- Cross brace low down between the two front legs of a folding table. It stops the frame racking when the table is pushed along its length.
- Datum: the middle of the plane of the legs' outer faces.
- Legs: 28.6 mm wide, centred 275 mm either side. They lean 27 degrees, top towards the table's middle.
- Each leg has two 6.6 mm holes, 34 mm above and below the datum along the leg.
- Load: about 18 Nm of bending at each end, from a 150 N push at the table top.
- The table is carried by hand, so weight counts. It is knocked by boots and stock.
- 20,000 needed a year.

Bending at the ends decides the depth. Screws 68 mm apart turn 18 Nm into 18/0.068 = 265 N each, which thin sheet carries easily, so I use 1.21 mm DC01 and get the stiffness from shape.

The web is about 90 mm deep. A 20 mm flange along the top and a 9 mm lip along the bottom point back between the legs and stiffen both edges. The flange is bent only 63 degrees, so that it lies level on the leaning frame. Both stop about 1 mm short of the legs; only flat end tabs run on over them, to 579 mm overall.

A large flat web would drum, so a shallow panel, 474 x 42 mm and 2 mm high with 45 degree walls, is pressed outward in it. At this volume a blanking die and a forming die pay for themselves.

The model, in OpenSCAD:

```openscad
// Front brace.

$fn = 96;

INCH = 25.4;
GAUGE_18 = 1.21;
M6_HOLE = 6.6;
CORNER_R = 3;
FRAME_X = 275;
SPLAY = 27;
LEG_W = INCH * 9 / 8;
BRACE_T = GAUGE_18;
BRACE_H = 90;
BRACE_FLANGE = 20;
BRACE_LIP = 9;
BRACE_PITCH = 68;
PANEL_L = 474;
PANEL_H = 42;
PANEL_RISE = 2;
BETWEEN_LEGS = 2 * FRAME_X - LEG_W - 2;
OVER_LEGS = 2 * FRAME_X + LEG_W;

bend = 90 - SPLAY;
t = BRACE_T;
eps = 0.01;

function arc(centre, r, from, to, steps = 24) =
    [for (i = [0:steps])
        let (a = from + (to - from) * i / steps)
        centre + r * [cos(a), sin(a)]];

// Section of a lower brace: flange, web, lip; the inside radii are one thickness.
module brace_section(bend) {
    high = BRACE_H / 2 - 2 * t + 1.5 * t * tan(bend / 2);
    tip = [-t / 2, high] + BRACE_FLANGE * [sin(bend), cos(bend)];
    across = t / 2 * [-cos(bend), sin(bend)];
    top = [t, BRACE_H / 2 - 2 * t];
    bottom = [t, 2 * t - BRACE_H / 2];

    polygon(concat(
        [[BRACE_LIP - t / 2, -BRACE_H / 2]],
        arc(bottom, 2 * t, 270, 180),
        arc(top, 2 * t, 180, 180 - bend),
        [tip + across, tip - across],
        arc(top, t, 180 - bend, 180),
        arc(bottom, t, 180, 270),
        [[BRACE_LIP - t / 2, t - BRACE_H / 2]]
    ));
}

// The pressed panel, standing out from a face of the web, with a foot of eps behind it.
module brace_panel(face) {
    translate([0, -face, 0])
        rotate([90, 0, 0])
            hull()
                for (x = [-1, 1], y = [-1, 1])
                    translate([x * (PANEL_L / 2 - CORNER_R), y * (PANEL_H / 2 - CORNER_R), 0]) {
                        cylinder(h = PANEL_RISE, r1 = CORNER_R + PANEL_RISE, r2 = CORNER_R);
                        translate([0, 0, -eps])
                            cylinder(h = eps, r = CORNER_R + PANEL_RISE);
                    }
}

// The web, reaching over the legs, with its screw holes.
module web() {
    rotate([90, 0, 0])
        linear_extrude(height = t)
            difference() {
                offset(r = CORNER_R)
                    square([OVER_LEGS - 2 * CORNER_R, BRACE_H - 5 * t - 2 * CORNER_R], center = true);
                for (x = [-1, 1], y = [-1, 1])
                    translate([x * FRAME_X, y * BRACE_PITCH / 2])
                        circle(d = M6_HOLE);
            }
}

difference() {
    union() {
        rotate([90, 0, 90])
            linear_extrude(height = BETWEEN_LEGS, center = true)
                brace_section(bend);
        web();
        brace_panel(t);
    }
    brace_panel(0);
}
```
